A depth camera looks forward and down from under a serving robot's electronics tray. Please design its holder; 200 a year.

Origin: the tray's top face, midway between its two M3 threads, which sit at y ±20. x points forward, and the tray ends at x 8.

- Camera: 25 × 90 × 25, 75 g, with its centre at x 20 and 36.5 below the origin, pitched 15° down.
- It has two M3 threads, 45 apart, in the middle of its back face.
- A ceiling sheet lies 27.5 to 29 below the origin and ends at x −1; pass ahead of it.
- The opening there is 104 wide.

The robot rolls over door strips, and the picture must stay steady. Screws at the tray are reached from above.

The camera hangs ahead of and below the tray's edge, so an angle with a single bend reaches it. I make it from 1.5 mm DC01, laser cut, folded and powder coated.

The foot lies on the tray and runs forward past its edge. The leg then drops behind the camera, with 75° between the two, which sets the 15° pitch without a wedge or an adjuster. At the ceiling sheet's level the leg passes at least 8.5 mm ahead of its end.

The bracket is 61 mm wide, 8 mm beyond each camera screw, and fits the 104 mm opening easily. The leg ends 8 mm below the camera's screw line. All four holes are 3.4 mm for M3.

The load is tiny, so stiffness decides. A shake of 1 g puts 0.74 N on the camera, 36 mm below the bend, and moves it by less than 0.01 mm, the foot's overhang included.

The model, in FreeCAD:

```python
"""Camera bracket, drawn in the robot's coordinates: the brief's origin lies at (196, 0, 269.5), and the axes point the same way."""

import FreeCAD as App
import Part
from FreeCAD import Vector
from math import radians, tan

COVER_T = 1.5
CLEAR = {3: 3.4, 4: 4.5, 5: 5.5, 6: 6.6, 8: 8.4}
RACK_Z = 268
CAMERA_X = 216
CAMERA_Z = 233
CAMERA_TILT = 15
CAMERA_SIDE = 25
CAMERA_SCREWS = 45
CAMERA = App.Placement(Vector(CAMERA_X, 0, CAMERA_Z), App.Rotation(Vector(0, 1, 0), CAMERA_TILT))
CAMERA_FOOT = (196, 20)
SIDES = (1, -1)


def pair(x, y):
    return [(x, y), (x, -y)]


def level(z):
    return App.Placement(Vector(0, 0, z), App.Rotation())


def holes(plane, spots, d, depth=4):
    """Holes that reach depth to both sides of the plane."""
    normal = plane.Rotation.multVec(Vector(0, 0, 1))
    return [Part.makeCylinder(d / 2, 2 * depth, plane.multVec(Vector(x, y, -depth)), normal) for x, y in spots]


def round_bend(shape, corner, radius):
    """Round the edge across the sheet whose middle is at the corner."""
    edges = [e for e in shape.Edges if e.CenterOfMass.distanceToPoint(corner) < 0.01]
    return shape.makeFillet(radius, edges)


# The back plane's x runs along Y, its y runs up the tilted camera
upright = App.Rotation(Vector(0, 1, 0), Vector(0, 0, 1), Vector(1, 0, 0), "ZXY")
back = CAMERA * App.Placement(Vector(-CAMERA_SIDE / 2, 0, 0), upright)
top = RACK_Z + COVER_T
tip = back.multVec(Vector(0, -8, 0))
knee = back.Base.x + (top - back.Base.z) * tan(radians(CAMERA_TILT))

# Section of the bent sheet, in the XZ plane
outer = Vector(knee + COVER_T * tan(radians(CAMERA_TILT)), 0, top + COVER_T)
end = Vector(CAMERA_FOOT[0] - 7, 0, top + COVER_T)
inward = back.Rotation.multVec(Vector(0, 0, -1))
down = Vector(0, 0, -1)
inner = outer + (inward + down) * (COVER_T / (1 + inward.dot(down)))
section = [tip, outer, end, end + down * COVER_T, inner, tip + inward * COVER_T]

half_width = CAMERA_SCREWS / 2 + 8
profile = Part.Face(Part.makePolygon(section + [tip]))
profile.translate(Vector(0, -half_width, 0))
bracket = profile.extrude(Vector(0, 2 * half_width, 0))
bracket = round_bend(bracket, outer, 2 * COVER_T)
bracket = round_bend(bracket, inner, COVER_T)

bracket = bracket.cut(holes(level(top), pair(*CAMERA_FOOT), CLEAR[3]))
bracket = bracket.cut(holes(back, [(s * CAMERA_SCREWS / 2, 0) for s in SIDES], CLEAR[3]))

result = bracket
Part.show(result)
```
